An electric actuator moves the seat of a traction chair along the spine, and its lower end needs an anchor on the frame. The actuator ends in a 32 mm fork with a slot 16.4 mm wide and a 12 mm pin. The slot is 24 mm deep from the pin's axis, and the fork extends 16 mm beyond it. The pin lies 35 mm above a welded cross tube, over the middle of the tube's 50 mm width. The force is up to 4,500 N either way, straight along the actuator, which does not swing in use. One goes into each of 60 chairs a year.

A single plate in the fork's slot loads the pin evenly from both sides. I cut it by laser from 15 mm S235 and weld it to the tube, leaving 0.7 mm beside each face.

The crown has an 18 mm radius round the pin, which stays 6 mm short of the slot's bottom. Below, 19 mm remain between fork and tube for the weld. The sides spread from 36 mm at the pin to a 42 mm foot.

The actuator doesn't swing, so the hole is a plain 12.1 mm without a bush. The laser cuts it to only 10 mm, and I drill it out to 12.1 mm before welding: in 15 mm plate a cut hole can taper by more than the pin's 0.1 mm of play. At 4,500 N the pin presses on 12 × 15 mm with 25 MPa. In tension, the metal beside the hole is (36 − 12.1) × 15 = 358 mm², which sees 13 MPa. The thickness comes from the slot, and strength follows easily.

The part in CadQuery (millimetres):

```python
"""Lumbar lug."""

import cadquery as cq

PIN_D = 12
LUG_T = 15
LUG_R = 18
SPAR_V = (-780, 625)
FOOT = (40, 50, 4)
FOOT_TOP = SPAR_V[0] + FOOT[0]
LUMBAR_PIN_V = FOOT_TOP + 35


def lug(foot, height, bore=PIN_D + 0.1):
    """An actuator's lug, with the pin at the origin and its foot at y = -height."""
    return (
        cq.Workplane("XY")
        .moveTo(LUG_R, 0)
        .threePointArc((0, LUG_R), (-LUG_R, 0))
        .lineTo(-foot / 2, -height)
        .lineTo(foot / 2, -height)
        .close()
        .moveTo(0, 0)
        .circle(bore / 2)
    )


result = lug(FOOT[1] - 8, LUMBAR_PIN_V - FOOT_TOP).extrude(LUG_T)
```
